- Purpose: on the right leg of a wearable seat, it joins the leg's foot end to a strap on the wearer's shoe, so the leg follows each step.
- Datum: the inboard face of a lug on the leg, at its pivot.
- Upper joint: the lug is 6 mm thick, and the link runs inboard of it. The rivet has a 7 mm shoulder for the lug and a 5 mm shank that clamps 6 mm of link plus a 1 mm washer.
- Lower joint: 128 mm from the upper pivot, a strap eye 4.5 mm thick has its outboard face 0.5 mm inboard of the datum. The link runs outboard of it, with the same shank and grip.
- Both joints swing through more than 160° in parallel planes.
- Room to swing: the lug and the eye are rounded about their pivots, at radii of 9.5 and 9 mm. The leg's round surface begins 12.4 mm behind the upper pivot.
- Load: it drags about 0.5 kg of leg along in walking, with snags. No seat load.
- Mud and rain; 20,000 a year.

The lug and the eye face each other across nearly the same plane, so a straight bar with two half-thickness laps on opposite sides joins them without a bend. Each lap is 6 mm thick to suit the rivets, and the body is their sum, 12 mm. A gap of 0.25 mm lies at each joint.

The link is 22 mm wide with round ends, so it can swing past its neighbours. The holes are 5.2 mm. The rivets clamp the link, while the lug and the eye turn on the shoulders, so the link's holes don't wear. Its laps can still rub on the lug and the eye, with mud between them.

A snag bends the laps hardest where they leave the body, and those roots have a 2 mm radius.

It is moulded in PA6-GF30. Three pockets cored from the rear edge leave 2 mm walls, which saves mass at the shoe and avoids sink in a 12 mm section. The outer edges are rounded against trousers and laces.

The model, in CadQuery:

```python
"""Shoe link. For the right leg: up along y about its middle, x rearward, z inward. Its laps lie on opposite sides of z = 0, and have round roots."""

import math

import cadquery as cq

DRAFT = 0.5
RIB_DRAFT = 1
PLAY = 0.3  # the round roots end so far short of the link's edges
COLLAR_LUG_T = 6
LINK_L = 128
LINK_W = 22
LINK_T = 12
LINK_ROUND = 2.2
LINK_LAP = 14
LAP_GAP = 0.25
LINK_POCKETS, LINK_WALL, LAP_ROOT = 3, 2, 2
LINK_WASHER = (5.3, 10, 1)  # ISO 7089 M5
LINK_RIVET = dict(head=(13, 1.6), shoulder=(7, COLLAR_LUG_T + 2 * LAP_GAP), shank=(5, LINK_T / 2 + LINK_WASHER[2]), rolled=(8, 1.2), bore=(3.2, 4))
RIVET_PLAY = 0.2
SIDES = (-1, 1)

half, body = LINK_T / 2, LINK_L - 2 * LINK_LAP
pitch = (body - LINK_WALL) / LINK_POCKETS

leaf = (
    cq.Workplane("XY")
    .moveTo(-LINK_W / 2, -body / 2)
    .lineTo(LINK_W / 2, -body / 2)
    .lineTo(LINK_W / 2, LINK_L / 2)
    .threePointArc((0, LINK_L / 2 + LINK_W / 2), (-LINK_W / 2, LINK_L / 2))
    .close()
    .extrude(half, taper=RIB_DRAFT)
    .faces(">Z")
    .edges()
    .fillet(LINK_ROUND)
)

bulge = LAP_ROOT * math.sqrt(0.5)
root = (
    cq.Workplane("YZ")
    .moveTo(body / 2 - LAP_ROOT, -LAP_ROOT)
    .lineTo(body / 2, -LAP_ROOT)
    .threePointArc(
        (body / 2 + LAP_ROOT - bulge, -LAP_ROOT + bulge),
        (body / 2 + LAP_ROOT, 0),
    )
    .lineTo(body / 2 + LAP_ROOT, LAP_ROOT)
    .lineTo(body / 2 - LAP_ROOT, LAP_ROOT)
    .close()
    .extrude(LINK_W / 2 - PLAY, both=True)
)

# the two leaves are alike, half a turn about x apart
link = (
    leaf.union(leaf.rotate((0, 0, 0), (1, 0, 0), 180))
    .union(root)
    .union(root.rotate((0, 0, 0), (1, 0, 0), 180))
)

# cored from the rear edge
pocket = (
    cq.Workplane("ZY", origin=(LINK_W / 2, 0, 0))
    .placeSketch(
        cq.Sketch()
        .rect(LINK_T - 2 * LINK_WALL, pitch - LINK_WALL)
        .vertices()
        .fillet(1)
    )
    .extrude(LINK_W - LINK_WALL, taper=DRAFT)
)
for i in range(LINK_POCKETS):
    link = link.cut(pocket.translate((0, (i - (LINK_POCKETS - 1) / 2) * pitch, 0)))

rivet_holes = (
    cq.Workplane("XY")
    .pushPoints([(0, side * LINK_L / 2) for side in SIDES])
    .circle((LINK_RIVET["shank"][0] + RIVET_PLAY) / 2)
    .extrude(LINK_T, both=True)
)

result = link.cut(rivet_holes)
```
